Two steel fingers, each 8 mm thick, form one jaw of an underwater claw. They must stay parallel, with their inner faces 37 mm apart. You are designing the piece that holds them so; two go into each such jaw.

Each finger has a hole for an M6 countersunk screw at both places, entered from outside. All fingers are alike and fit either side, so each hole is countersunk on both faces, 13.44 mm wide. Take the front piece's axis as datum. The claw also grips T handles, whose 19 mm stem passes between the fingers with its axis 20 mm behind the datum. It must not touch the piece.

If only one finger bites, the pieces carry half the jaw's 1.2 kN across to the other finger. The claw works in seawater and sand, and its fingers are of 316. We need 16 a year.

A round distance piece does this, with its end faces setting the spacing. I turn it from 316 bar, the fingers' own metal, 37 mm long and 18 mm in diameter.

The stem's surface comes within 20 − 9.5 = 10.5 mm of the axis, so a 9 mm radius leaves 1.5 mm clear. For strength a thinner piece would do, but the seat on the fingers needs this one, as the end of this text shows. Two pieces share 0.6 kN, so each bends at its ends with 0.3 kN × 18.5 mm = 5.6 N m, about 10 MPa.

The M6 thread runs right through. One tap then serves both ends, and no blind hole collects sand and salt. An M6 × 16 screw passes the 8 mm finger and takes 8 mm of thread at each end, and the two screws stay well apart.

The end edges have a 0.5 mm chamfer, which leaves a flat ring round the thread, 17 mm across. It reaches past the finger's 13.44 mm countersink and seats on a ring 1.8 mm wide. A 14 mm piece has a flat only 13 mm across, which misses this seat: it drops into the countersink until the chamfer wedges there, 0.22 mm deep at each end, and the fingers stand about 36.6 mm apart instead of 37 mm.

The model, in CadQuery:

```python
"""Outer tie."""

import cadquery as cq

LEAD = 0.5  # lead-in chamfer
PALM = (36, 27, 30)
CLAW_PLATE_T = 6
FINGER_T = 8

d, length = 18, 2 * (PALM[1] - 0.5 - FINGER_T)  # the outer tie's end flats reach past the fingers' countersinks
m = 6

result = (
    cq.Workplane("XY")
    .circle(d / 2)
    .extrude(length)
    .faces("|Z")
    .edges()
    .chamfer(LEAD)
    .faces(">Z")
    .workplane()
    .hole(m)
)
```
